Walking robot, underside of the foot: the layer that grips the floor.

Positions are from the point under the ankle; "ahead" is toward the toes.

- It covers a flat metal plate. The plate's half width is 41 at the toe (155 ahead), 53 at 96 ahead, 51 at 10 ahead, 43 at 36 behind and 47 at the heel (126 behind). These are the outline's corners before rounding: the toe corners are rounded by 14, those at 96 ahead by 60, those at 10 ahead and 36 behind by 80, and the heel corners by 26.
- Screw heads sunk in the plate must stay reachable once this layer is on. Six are 8.5 in diameter: 36 ahead at ±18, and 36 and 54 behind at ±16. Six are 5.5 in diameter: 116 ahead at ±20, 84 ahead at ±30, and 86 behind at ±16.
- There is room for up to 6 mm under the plate.
- Landing load is 2.8 kN on the whole foot.
- Floors are dry, level concrete at 5 to 40 °C.
- Yearly need: 100.

Grip on dry concrete calls for rubber, and the plate is flat, so a sheet of natural rubber cut by laser does the job without a mould. The outline follows the plate's edge exactly, so the whole plate is supported and nothing sticks out to peel.

The sheet is 4 mm thick, within the 6 mm allowed. About 26,000 mm² remain after the holes, so a 2.8 kN landing presses with only 0.11 MPa. At a stiffness of roughly 3 MPa that squeezes the sheet by some 0.15 mm, and the foot stays steady.

Twelve holes go right through, six of 9 mm and six of 6 mm, each a little larger than the screw head above it. The sole can then be bonded on for good, and a driver still reaches every screw. The shape is symmetrical, so one sole fits either foot.

The model, in CadQuery:

```python
"""Sole. The origin is the middle of the ankle, 68 above the sole's underside; -y is ahead and +z is up."""

import cadquery as cq


def paired(*spots):
    """The spots, then their mirror images in reverse: half an outline becomes a whole one."""
    return [*spots, *((-u, *rest) for u, *rest in reversed(spots))]


ANKLE_Z = 68
COUNTERBORE = {2: 4.4, 2.5: 4.8, 3: 6, 4: 8, 5: 9, 6: 10.5, 8: 14}
SOLE = 4
FOOT = paired((41, -155, 14), (53, -96, 60), (51, -10, 80), (43, 36, 80), (47, 126, 26))
TOE_LUG_SCREWS, HEEL_SCREWS = paired((18, -36)), paired((16, 36), (16, 54))
SHOE_SCREWS, HEEL_COVER_SCREWS = paired((20, -116), (30, -84)), paired((16, 86))

sole = (
    cq.Workplane("XY", origin=(0, 0, -ANKLE_Z))
    .polyline([(x, y) for x, y, _ in FOOT])
    .close()
    .extrude(SOLE)
)
for x, y, radius in FOOT:
    corner = cq.selectors.NearestToPointSelector((x, y, SOLE / 2 - ANKLE_Z))
    sole = sole.edges("|Z").edges(corner).fillet(radius)

result = (
    sole.faces(">Z")
    .workplane(origin=(0, 0, 0))
    .pushPoints(TOE_LUG_SCREWS + HEEL_SCREWS)
    .hole(COUNTERBORE[5])
    .faces(">Z")
    .workplane(origin=(0, 0, 0))
    .pushPoints(SHOE_SCREWS + HEEL_COVER_SCREWS)
    .hole(COUNTERBORE[3])
)
```
